A control cabinet under a motion platform needs its front, top and switch-panel surround, 60 a year, closed by two 1.5 mm side walls 260 mm apart over their outsides and by a back cover 656 mm behind the front. With heights from the tray, six drives reach up to 230 mm from 273 mm behind the front onward, and fans on the back cover reach up to 236 mm; the cabinet may be 300 mm high. A flush switch panel, 258 x 228 mm with 16 mm corners and a 284 x 250 mm frame behind it, must face someone standing in front, a power connector (24 mm body, four M3 screws on a 26 mm square) and a 22 mm data connector sit 50 mm up the front, and M4 fixings meet the floor at 11 mm and the back cover at 246 mm, all 70 mm either side of centre.

One strip of 1.5 mm DC01 with three bends makes the front, slope, top and a lip for the back cover. Separate panels would add long welds across the most visible faces.

The strip is 257 mm wide, so it fits between the side walls. The front rises 105 mm, enough for both connectors. A 30° slope then climbs to 256 mm and ends 262 mm back, just before the drives begin. It is 302 mm long, so the panel's opening keeps clear of both bends, and it tips the switches up towards the user. The opening is 0.6 mm larger than the panel all round.

At the back, the strip turns down 18 mm. That gives the cover's two clinch nuts a seat and ends 2 mm above the fans.

All holes are laser-cut in the flat before bending. The side walls are welded on afterwards and the whole is powder-coated.

The part in CadQuery (millimetres):

```python
"""Cabinet shell."""

import math
import cadquery as cq

CAB_L = 656
CAB_W = 260
CAB_H = 256
CAB_FRONT = 105
CAB_SLOPE = 30
CAB_T, CAB_BEND = 1.5, 1.5
SHELL_W = CAB_W - 2 * CAB_T
SLOPE_L = (CAB_H - CAB_FRONT) / math.sin(math.radians(CAB_SLOPE))
SLOPE_RUN = SLOPE_L * math.cos(math.radians(CAB_SLOPE))
SLOPE = cq.Plane(
    origin=(SLOPE_RUN / 2, 0, (CAB_H + CAB_FRONT) / 2),
    xDir=(SLOPE_RUN, 0, CAB_H - CAB_FRONT),
    normal=(CAB_FRONT - CAB_H, 0, SLOPE_RUN),
)
PANEL_L, PANEL_W, PANEL_R, PANEL_GAP = 258, 228, 16, 0.6
SOCKET_Z, INLET_Y, INLET_HOLE, INLET_SCREWS, LAN_Y, LAN_HOLE = 50, -52, 24.5, 26, 58, 22.5
HOOD_SCREW_Z = 11
END_SCREWS = (-70, 70)
BACK_LIP = 18
BACK_SCREW_Z = CAB_H - 10
CLEAR = {3: 3.4, 4: 4.5, 5: 5.5, 6: 6.6, 8: 9}
CLINCH_HOLE = 5.4


def hood(inset=0):
    """The hood as a solid block; with an inset, the room inside its shell."""
    knee, crest = inset * math.tan(math.radians(90 - CAB_SLOPE) / 2), inset * math.tan(math.radians(CAB_SLOPE) / 2)
    return (
        cq.Workplane("XZ")
        .polyline([
            (inset, 0),
            (CAB_L - inset, 0),
            (CAB_L - inset, CAB_H - inset),
            (SLOPE_RUN + crest, CAB_H - inset),
            (inset, CAB_FRONT - knee),
        ])
        .close()
        .extrude(SHELL_W / 2, both=True)
        .edges("|Y")
        .filter(lambda e: e.Center().z > 1)
        .fillet(CAB_BEND + CAB_T - inset)
    )


INLET_HOLES = [(INLET_Y + a * INLET_SCREWS / 2, SOCKET_Z + b * INLET_SCREWS / 2) for a in (-1, 1) for b in (-1, 1)]

panel = (
    cq.Sketch()
    .rect(PANEL_L + 2 * PANEL_GAP, PANEL_W + 2 * PANEL_GAP)
    .vertices()
    .fillet(PANEL_R + PANEL_GAP)
)
panel_opening = cq.Workplane(SLOPE).placeSketch(panel).extrude(-CAB_T)
back_opening = (
    cq.Workplane("XY")
    .box(4 * CAB_T, CAB_W, CAB_H - BACK_LIP, centered=(True, True, False))
    .translate((CAB_L, 0, 0))
)

shell = hood().cut(hood(CAB_T)).cut(panel_opening).cut(back_opening)

shell = (
    shell.copyWorkplane(cq.Workplane("YZ"))
    .pushPoints([(INLET_Y, SOCKET_Z)])
    .circle(INLET_HOLE / 2)
    .cutBlind(CAB_T)
    .pushPoints(INLET_HOLES)
    .circle(CLEAR[3] / 2)
    .cutBlind(CAB_T)
    .pushPoints([(LAN_Y, SOCKET_Z)])
    .circle(LAN_HOLE / 2)
    .cutBlind(CAB_T)
    .pushPoints([(y, HOOD_SCREW_Z) for y in END_SCREWS])
    .circle(CLEAR[5] / 2)
    .cutBlind(CAB_T)
    .copyWorkplane(cq.Workplane("YZ", origin=(CAB_L - CAB_T, 0, 0)))
    .pushPoints([(y, BACK_SCREW_Z) for y in END_SCREWS])
    .circle(CLINCH_HOLE / 2)
    .cutBlind(CAB_T)
)

result = shell
```
